The horn joins a servo's steel output shaft to the next link of a walking robot, in rooms that may be humid. Taking the shaft's end as zero, the 25-tooth spline (5.9 mm over tips, 5.4 mm at roots) reaches 3.6 mm down, and an M2 screw with a 4 mm head enters from above. The servo's cover has an 8.0 mm hole round the shaft at 3.3 mm down, and a raised pad at 1.8 mm down that begins 6.8 mm from the axis; the link must pass at least 1.5 mm above the pad. The link has an 8 mm opening and four 2 mm screws on an 11.2 mm circle. It loads the horn with 0.70 N m of torque and as much in tilt, and with 2 N m of torque in a fall. Make 10,000 a year.

Two Newton metres on the spline is 2 / 2.83 mm = 708 N. Shared by 25 flanks about 0.25 × 3 mm, that is roughly 40 MPa, which PA6-GF30 can bear. Moulding gives the spline without cutting. The socket is 0.04 mm tight, so the joint has no play.

The hub is 7.6 mm across. That passes the cover's hole and the link's opening, and leaves about 0.85 mm of wall round the spline.

The link sits on a cross of four arms, 15.8 mm across and 1.2 mm thick. Its face is 0.3 mm above the shaft's end, so 2.1 mm above the pad. In tilt, two opposite screws carry 0.70 N m / 11.2 mm = 62 N each, 1.8 mm outside the hub. Over an arm 7.9 mm wide that bends at 59 MPa. The 1.6 mm holes let the screws form their own threads, and their tips pass between hub and pad.

CAD program (build123d, mm):

```python
"""Horn. Heights count upward from the bottom face of the servo's case; the shaft's end, the brief's zero, is at z = 25.3."""

from math import cos, radians, sin, tan
from build123d import *

COVE = 0.3
DRAFT = 0.6
SLOPE = tan(radians(DRAFT))
BREAK = 0.1


def polar(radius, angle, centre=(0, 0)):
    return (centre[0] + radius * cos(radians(angle)), centre[1] + radius * sin(radians(angle)))


SHAFT_TOP = 25.3
SPLINE_TEETH = 25
SPLINE_D = 5.9
SPLINE_ROOT = 5.4
HORN_D, ARM_WIDE, ARM_ROOT, ARM_CORNER, HORN_THICK, HORN_FACE = 15.8, 7.9, 0.4, 1.0, 1.2, 25.6
HUB_D, HUB_TOP, HUB_CROWN, HUB_EDGE = 7.6, 26.9, 0.3, 0.35
HUB_LOW = 21.7
HORN_BORE = 2.2
SPLINE_PRESS = 0.04
HORN_HOLES, HORN_HOLE, HORN_PCD = 4, 1.6, 11.2  # pilots for the next link's 2 mm screws, whose tips pass between hub and top pad
HORN_SCREW_HEAD = 4


def level(z):
    return Plane.XY.offset(z)


def spline(press=0.0):
    """The serration of the output shaft and the horn."""
    step, land = 360 / SPLINE_TEETH, 0.12
    corners = ((SPLINE_ROOT, land - 0.5), (SPLINE_D, -land), (SPLINE_D, land), (SPLINE_ROOT, 0.5 - land))
    with BuildSketch() as section:
        Polygon(*[polar((d - press) / 2, (k + part) * step) for k in range(SPLINE_TEETH) for d, part in corners], align=None)
    return section.sketch


under, r = HORN_FACE - HORN_THICK, HUB_D / 2
with BuildPart() as horn:
    with BuildSketch(Plane.XZ) as hub:
        Polygon((0, HUB_LOW), (r - SLOPE * (under - HUB_LOW), HUB_LOW), (r, under), (r, HUB_TOP - HUB_CROWN),
                (HORN_SCREW_HEAD / 2 + BREAK, HUB_TOP), (0, HUB_TOP), align=None)
        fillet(hub.vertices().group_by(Axis.X)[-1].sort_by(Axis.Y)[-1], HUB_EDGE)
    revolve(axis=Axis.Z)
    with BuildSketch(level(under)) as cross:
        Rectangle(2 * HORN_D, ARM_WIDE)
        Rectangle(ARM_WIDE, 2 * HORN_D)
        fillet(cross.vertices().sort_by_distance((0, 0))[:4], ARM_ROOT)
        Circle(HORN_D / 2, mode=Mode.INTERSECT)
        fillet([v for v in cross.vertices() if min(abs(v.X), abs(v.Y)) > ARM_CORNER and max(abs(v.X), abs(v.Y)) > HORN_PCD / 2], ARM_CORNER)
        with PolarLocations(HORN_PCD / 2, HORN_HOLES):
            Circle(HORN_HOLE / 2, mode=Mode.SUBTRACT)
    extrude(amount=HORN_THICK)
    fillet([edge for edge in horn.edges().filter_by_position(Axis.Z, under, under) if edge.is_closed and edge.radius > HORN_HOLE], COVE)
    # Spline socket with its lead-in, and the screw's hole
    with BuildSketch(level(HUB_LOW)):
        add(spline(SPLINE_PRESS))
    extrude(amount=SHAFT_TOP - HUB_LOW, mode=Mode.SUBTRACT)
    with Locations((0, 0, HUB_LOW)), Locations(Plane.YX):
        CounterSinkHole(HORN_BORE / 2, SPLINE_D / 2 + 0.25, HUB_TOP - HUB_LOW, 90)

result = horn.part
```
